The rear gearbox of a small indoor toy car swings up and down on one cross pin. Take the middle of the car as datum.

- The gearbox is 46 mm wide, with a reamed 2.55 mm bore from 6 to 23 mm out on each side.
- The chassis lugs, also bored 2.55 mm, lie from 23.3 to 29.3 mm out on each side.
- The pin goes in from one side and must not work its way out. It has to come out again with hand tools.
- Swing: 4.1° down and 8.6° up.
- Load: with 30 N under each rear wheel, the struts leave up to 124 N on the pin, shared by the two lugs.
- Yearly need: one.

Each lug passes 62 N to the gearbox across a gap of 0.3 mm. Taking the load at the middle of the 6 mm lug, the pin bends under 62 N x 3.3 mm = 205 N·mm. At 2.5 mm diameter that is 205 / 1.53 mm³ = 134 MPa, well within free-cutting steel, so 11SMnPb30 bar is enough and quick to turn.

The pin is held by a 1.9 mm spring clip at each end. Clips push on and pull off with pliers, and the pin needs no head or thread. The grooves are 1.9 mm across at the root and 0.55 mm wide. Their inner edges stand 58.9 mm apart, 0.3 mm more than the lugs measure outside, so the clips don't pinch.

Beyond each groove 1 mm of bar backs the clip, including a 0.3 mm chamfer to enter the bores. That makes the pin 62 mm long. It is blackened against rust.

The part in CadQuery (millimetres):

```python
"""Gearbox pin."""

import cadquery as cq

GAP = 0.3  # running play between printed faces
PIVOT_D = 2.5
PIVOT_END = 1
CLIP_GROOVE_D = 1.9
CLIP_GROOVE_W = 0.55
SWING_X = 23
SWING_LUG = 6
SWING_GRIP = 2 * (SWING_X + GAP + SWING_LUG)

grip = SWING_GRIP

r, root, groove = PIVOT_D / 2, CLIP_GROOVE_D / 2, (grip + GAP) / 2
land = groove + CLIP_GROOVE_W
half = [(r, groove), (root, groove), (root, land), (r, land), (r, land + PIVOT_END - 0.3), (r - 0.3, land + PIVOT_END), (0, land + PIVOT_END)]
pin = (
    cq.Workplane("XZ")
    .polyline(half + [(u, -z) for u, z in half[::-1]])
    .close()
    .revolve(360, (0, 0), (0, 1))
)

result = pin
```
